A bait box needs its sliding lid, 20,000 a year. Datum: mid-length and centre line of the box, with height 0 at the lower flanks of the grooves that carry the lid.

- Side walls: inner faces 19.5 mm from the centre line; grooves 2.5 mm high and 2.4 mm deep; rim at 5.5 mm. This spacing doesn't change in damp air.
- At mid-length each groove floor has a notch of 6 mm radius, 0.8 mm deeper, for a catch.
- The rear wall stops the lid at -39.5 mm. The front face is at +45 mm. The front wall's top is at -0.2 mm.

Shut, the lid is flush with rim and front. A wet thumb must slide it out with 5 N at most, in dry or damp air, and it must not fall out in any position. It may be pressed down with 100 N. Any lid must fit any box, with no bought parts.

Swelling and the catch shape this lid. It is bamboo, grain lengthwise, 84.5 x 5.5 mm, routed from strip. The top is 38.2 mm wide, so it can swell 2.1% before it binds. The 2.2 mm tongues measure 42.5 mm across, with 1.3 mm of play.

A tight fit would jam in damp air, so each tongue has its own spring. An L-shaped slit from below frees a leaf 1.6 mm wide, 22 mm from root to lug. The lugs are 45 mm across, so the groove floors bend each leaf 0.6 mm: 3 x 1.6 x 0.6 / (2 x 22²) = 0.30% strain, which bamboo bears. At 10 GPa a leaf's stiffness is 3 x 10,000 x 0.75 / 22³ = 2.1 N/mm; with friction of 0.35 I estimate 1.5 N to open, to be tested. Damp air sets the leaves' width: swollen 2.1%, the lid carries each lug 0.47 mm further out, and at the notches' 30° edges, with the leaves bent 0.67 mm, it takes 2 x 2.1 x 0.67 x tan(30° + 19°) = 3.2 N, to be tested in damp air too. Leaves 2 mm wide, at 4.1 N/mm, would take 6.3 N there and miss the 5 N limit. At the full 1.07 mm bend the strain is 0.53%. The lugs' slopes stay under 33°, so they slide in without locking.

A dimple 13 mm across and 3.5 mm deep takes the thumb and leaves 2 mm below; the 100 N press needs a test. Chamfers of 0.8 mm at the rear lead the lid in.

The model, in FreeCAD:

```python
"""Lid. Grain along x, with a tongue and a detent on each long edge and a finger dimple near the front.

The origin is on the underside at the lid's own mid-length, 2.75 in front of the box's mid-length.
"""

import math

import FreeCAD as App
import Part
from FreeCAD import Vector

LENGTH = 90
WIDTH = 50
WALL = 5.5
INNER_WIDTH = WIDTH - 2 * WALL  # one plain compartment inside
EDGE_RADIUS = 0.4  # the outer edges are eased when the glued box is sanded flush
LIP = 3
GROOVE_WIDTH = 2.5
GROOVE_DEPTH = 2.4
SIDE_PLAY = 0.8  # between the lips, both sides together; takes the lid's swelling in damp air
LIP_PLAY = 0.3  # between the tongues and the lips, all along
LID_LENGTH = LENGTH - WALL  # its rear edge stops on the rear wall
LID_THICKNESS = LIP + GROOVE_WIDTH
LID_WIDTH = 42.5  # over the tongues
LID_TOP_WIDTH = INNER_WIDTH - SIDE_PLAY
TONGUE_THICKNESS = GROOVE_WIDTH - LIP_PLAY
TONGUE_RADIUS = 1
LEAD_IN = 0.8  # chamfer on the tongues' rear corners and under the rear edge
DIMPLE_RADIUS = 8
DIMPLE_DEPTH = 3.5  # 2 of bamboo remain below it
DIMPLE_FROM_FRONT = 16
DIMPLE_X = LID_LENGTH / 2 - DIMPLE_FROM_FRONT
LID_X = (LENGTH - LID_LENGTH) / 2
CATCH = 0.6  # the lug stands so far beyond the groove's floor, and the leaf bends as far to let go
LUG_RADIUS = 3
LUG_BLEND = 5
LUG_AHEAD = 1  # of the notch's middle: the lug lies close to its front slope when the lid meets the rear wall
LEAF_WIDTH = 1.6  # damp air swells the lid and bends the leaves further; at 2 it would open too hard
LEAF_LENGTH = 22  # from the lug to the root, where the slit ends in a half round
LEAF_TIP = 5  # beyond the lug
SLIT_WIDTH = 2.5
SLIT_DEPTH = TONGUE_THICKNESS + 0.5
LUG_X = LUG_AHEAD - LID_X
LUG_Y = INNER_WIDTH / 2 + GROOVE_DEPTH + CATCH  # its crest
ROOT_X = LUG_X + LEAF_LENGTH
SLIT_X = LUG_X - LEAF_TIP - SLIT_WIDTH / 2  # middle lines of the slit's two legs
SLIT_Y = LID_WIDTH / 2 - LEAF_WIDTH - SLIT_WIDTH / 2

end = LID_LENGTH / 2
lid = Part.makeBox(LID_LENGTH, LID_WIDTH, LID_THICKNESS, Vector(-end, -LID_WIDTH / 2, 0))

# Lugs
lugs = [
    Part.makeCylinder(LUG_RADIUS, LID_THICKNESS, Vector(LUG_X, y, 0))
    for y in (LUG_Y - LUG_RADIUS, LUG_RADIUS - LUG_Y)
]
lid = lid.fuse(lugs).removeSplitter()
lug_edges = [
    e
    for e in lid.Edges
    if e.BoundBox.ZLength > LID_THICKNESS / 2 and abs(e.CenterOfMass.x - LUG_X) < LUG_RADIUS
]
lid = lid.makeFillet(LUG_BLEND, lug_edges)

# Rounded lower edges of the tongues
tongue_edges = [e for e in lid.Edges if e.CenterOfMass.z < 0.01 and e.BoundBox.XLength > 0.01]
lid = lid.makeFillet(TONGUE_RADIUS, tongue_edges)

# Lead-ins on the rear corners and under the rear edge
corner = Part.Face(
    Part.makePolygon(
        [
            Vector(-end, LID_WIDTH / 2 - LEAD_IN, 0),
            Vector(LEAD_IN + LUG_Y - LID_WIDTH / 2 - end, LUG_Y, 0),
            Vector(-end, LUG_Y, 0),
            Vector(-end, LID_WIDTH / 2 - LEAD_IN, 0),
        ]
    )
).extrude(Vector(0, 0, LID_THICKNESS))
rear_lead_in = Part.Face(
    Part.makePolygon(
        [
            Vector(-end, -LID_WIDTH / 2, 0),
            Vector(LEAD_IN - end, -LID_WIDTH / 2, 0),
            Vector(-end, -LID_WIDTH / 2, LEAD_IN),
            Vector(-end, -LID_WIDTH / 2, 0),
        ]
    )
).extrude(Vector(0, LID_WIDTH, 0))
lid = lid.cut(corner).cut(corner.mirror(Vector(0, 0, 0), Vector(0, 1, 0))).cut(rear_lead_in)

# Rebates over the tongues
for y in (LID_TOP_WIDTH / 2, -WIDTH / 2):
    rebate = Part.makeBox(
        LID_LENGTH,
        (WIDTH - LID_TOP_WIDTH) / 2,
        LID_THICKNESS,
        Vector(-end, y, TONGUE_THICKNESS),
    )
    lid = lid.cut(rebate)

# Slits that free the leaves
r = SLIT_WIDTH / 2
p1 = Vector(SLIT_X - r, LUG_Y, 0)
p2 = Vector(SLIT_X - r, SLIT_Y, 0)
p3 = Vector(SLIT_X, SLIT_Y - r, 0)
p4 = Vector(ROOT_X, SLIT_Y - r, 0)
p5 = Vector(ROOT_X, SLIT_Y + r, 0)
p6 = Vector(SLIT_X + r, SLIT_Y + r, 0)
p7 = Vector(SLIT_X + r, LUG_Y, 0)
bend = Vector(SLIT_X - r * math.sqrt(0.5), SLIT_Y - r * math.sqrt(0.5), 0)
outline = [
    Part.LineSegment(p1, p2),
    Part.Arc(p2, bend, p3),
    Part.LineSegment(p3, p4),
    Part.Arc(p4, Vector(ROOT_X + r, SLIT_Y, 0), p5),
    Part.LineSegment(p5, p6),
    Part.LineSegment(p6, p7),
    Part.LineSegment(p7, p1),
]
slit = Part.Face(Part.Wire([g.toShape() for g in outline])).extrude(Vector(0, 0, SLIT_DEPTH))
lid = lid.cut(slit).cut(slit.mirror(Vector(0, 0, 0), Vector(0, 1, 0)))

# Eased front edge
front_edges = [
    e
    for e in lid.Edges
    if e.CenterOfMass.z > LID_THICKNESS - 0.01 and e.CenterOfMass.x > end - 0.01
]
lid = lid.makeFillet(EDGE_RADIUS, front_edges)

# Finger dimple
dimple = Part.makeSphere(
    DIMPLE_RADIUS, Vector(DIMPLE_X, 0, LID_THICKNESS - DIMPLE_DEPTH + DIMPLE_RADIUS)
)
result = lid.cut(dimple)
Part.show(result)
```
